- Lower plate of a two-blade folding propeller. Datum: rotor axis and the motor's top face.
- Motor: 32 mm seat, a 14.96 mm centring stub 5 mm high, and four M3 screws on a 23 mm circle, at 45 degrees to the blade line.
- Blades turn on steel bushes 30 mm either side of the axis. Each bush is 10.02 mm, held by this plate, with a 12 x 1.5 mm flange underneath.
- A second plate above, on 7 mm posts at the screws, shares the blade loads.
- Each blade pulls outward with 1.7 kN and lifts with 63 N; torque 4.5 N·m at 4,100 rpm.
- The blades' 28 mm washers run on the upper face.
- Fertiliser mist. 1,600 a year.

A pull of 1.7 kN on each side makes the bush holes the places to protect. I mill a flat plate of 7075-T6, 5 mm thick to match the centring stub. With about half of the pull on each plate, the section through a bush hole sees 850 N / (18 x 5 mm²) = 9 MPa of tension. Alone, this plate would also be bent, since the blade pulls above it.

The outline is a long lozenge, 88 x 36 mm. Its ends have a 14 mm radius about the bushes, which leaves 9 mm of metal outside each hole and supports the whole washer. The middle is wider because the 15 mm bore and four 3.4 mm screw holes take metal out of it.

The bush holes are 10 mm, so the bushes press in with 0.02 mm and sit without play. All holes are milled in one clamping, which keeps both blades at the same radius. Anodising covers the rest.

The model, in CadQuery:

```python
"""Hub."""

import math
import cadquery as cq

CLEAR = {3: 3.4, 4: 4.5, 5: 5.5, 6: 6.6}
STUB_D = 15
HUB_T = 5
HUB_W = 36
HUB_END_R = 14
HUB_SCREW_R, BLADE_PIVOT = 11.5, 30
BUSH_D = 10


def sin(a):
    return math.sin(math.radians(a))


def cos(a):
    return math.cos(math.radians(a))


BLADE_PIVOTS = [(BLADE_PIVOT, 0), (-BLADE_PIVOT, 0)]


def hub_sketch():
    lean = math.degrees(math.asin((HUB_W / 2 - HUB_END_R) / BLADE_PIVOT))
    peak, end = HUB_W / 2, BLADE_PIVOT + HUB_END_R
    # where the straight flanks meet the middle and end arcs
    mid_x, mid_y = peak * sin(lean), peak * cos(lean)
    end_x, end_y = BLADE_PIVOT + HUB_END_R * sin(lean), HUB_END_R * cos(lean)
    return (
        cq.Workplane("XY")
        .moveTo(-mid_x, mid_y)
        .threePointArc((0, peak), (mid_x, mid_y))
        .lineTo(end_x, end_y)
        .threePointArc((end, 0), (end_x, -end_y))
        .lineTo(mid_x, -mid_y)
        .threePointArc((0, -peak), (-mid_x, -mid_y))
        .lineTo(-end_x, -end_y)
        .threePointArc((-end, 0), (-end_x, end_y))
        .close()
    )


result = (
    hub_sketch()
    .extrude(HUB_T)
    .faces(">Z")
    .workplane(origin=(0, 0, HUB_T))
    .hole(STUB_D)
    .pushPoints(BLADE_PIVOTS)
    .hole(BUSH_D)
    .polarArray(HUB_SCREW_R, 45, 360, 4)
    .hole(CLEAR[3])
)
```
